A cooker's glass top needs a metal edge underneath, by which it sits on the body and is held down at the back. Heights are from the body's top, depths from its front edge, widths from the centreline.

- Glass: 720 wide, from depth −11 to 521, weight 52 N, underside at height 4. It is bonded with silicone 8 wide and 1 thick, and should hide the frame. Pots stand on it, 100 N on the middle burner.
- Body: 716 wide. The control panel's face is at depth −10.
- Screw heads 6.6 across stand up 2.9 at width 278 on both sides, depth 11. Rivet heads stand up 1.3 at width 334. An earth screw's head, 8 across, stands up 3.1 at width 245 on the left, depth 29.
- Rear panel: inner face at depth 518.4. Two 3.5 mm screws at width 200 on both sides, 8 below the body's top. Their clip nuts need the sheet's edge 8 from the hole.
- Burner seats, up to 284 from the centreline and from depth 91 to 427, must stay open.
- Spills and wet cloths.
- 100,000 a year.

The frame carries the glass and a share of the pots' weight. Five pots of 100 N and the glass make 552 N. Even if all of it came on the two sides, 500 mm each, 8 mm inside the skirt, the sheet would bend at 106 MPa, and DC01 yields at 140 MPa or more. So 0.5 mm DC01 steel does, pressed into a shallow tray with its middle cut out. It is 712 mm wide and runs from depth −7 to 518, so the glass overhangs it all round.

The top face is 3 mm above the body, which leaves 1 mm for silicone. A skirt of that height stands round the edge and stiffens the border, 24 to 31 mm wide. The border clears the rivet heads. The two screw heads at width 278 rise into 10 mm holes.

At the back, over the middle 440 mm, the skirt reaches 19 mm down. It hangs inside the rear panel and takes the two screws in 4.5 mm holes, 8 mm above its edge to suit the clip nuts.

The opening is 652 × 470 mm and leaves every burner seat free, and clears the earth screw's head by 1 mm. Powder coating protects the steel from spills.

CAD program (CadQuery, mm):

```python
"""Top frame. z = 0 is its top face, 3 mm above the body's top; TOP, GLASS_Z and TOP_SCREW_Z are heights above the floor."""

import cadquery as cq

HALF, DEPTH, TOP = 358, 518, 837
T = 0.5
SIDE_LIP = 16
CLEAR_4 = 4.5
PANEL_Y = -10
PANEL_SCREW_X, PANEL_SCREW_Y = 278, 11
GLASS_Z = 841
TOP_BOND = 1
TOP_SCREW_X, TOP_SCREW_Z = 200, TOP - SIDE_LIP / 2
SIDES = (1, -1)


def skin(form, t=T):
    """The sheet that a press lays just inside a form, open at the form's back."""
    return form.faces("<Z").shell(-t)


top = GLASS_Z - TOP_BOND
skirt = top - TOP - 0.05
rear_skirt = top - (TOP_SCREW_Z - SIDE_LIP / 2)


def top_frame_form():
    front, back = PANEL_Y + 3, DEPTH
    return (
        cq.Workplane("XY")
        .center(0, (front + back) / 2)
        .rect(2 * HALF - 4, back - front)
        .extrude(-rear_skirt)
        .edges("|Z").fillet(8)
        .faces(">Z").edges().fillet(2)
    )


skirt_trim = (
    cq.Workplane("XY", origin=(0, 0, -skirt))
    .rect(4 * HALF, 4 * DEPTH)
    .moveTo(0, DEPTH)
    .rect(2 * TOP_SCREW_X + 40, 10)  # the rear skirt stays long, inside the rear panel, for two screws
    .extrude(-40)
)

window = (
    cq.Workplane("XY")
    .center(0, DEPTH / 2)
    .rect(2 * HALF - 64, DEPTH - 48)
    .extrude(-1)
    .edges("|Z").fillet(20)
)

rear_holes = (
    cq.Workplane("XZ", origin=(0, DEPTH, 0))
    .pushPoints([(s * TOP_SCREW_X, TOP_SCREW_Z - top) for s in SIDES])
    .circle(CLEAR_4 / 2)
    .extrude(4, both=True)
)

panel_holes = (
    cq.Workplane("XY")
    .pushPoints([(s * PANEL_SCREW_X, PANEL_SCREW_Y) for s in SIDES])
    .circle(10 / 2)
    .extrude(4, both=True)
)

result = (
    skin(top_frame_form())
    .cut(skirt_trim)
    .cut(window)
    .cut(rear_holes)
    .cut(panel_holes)
)
```
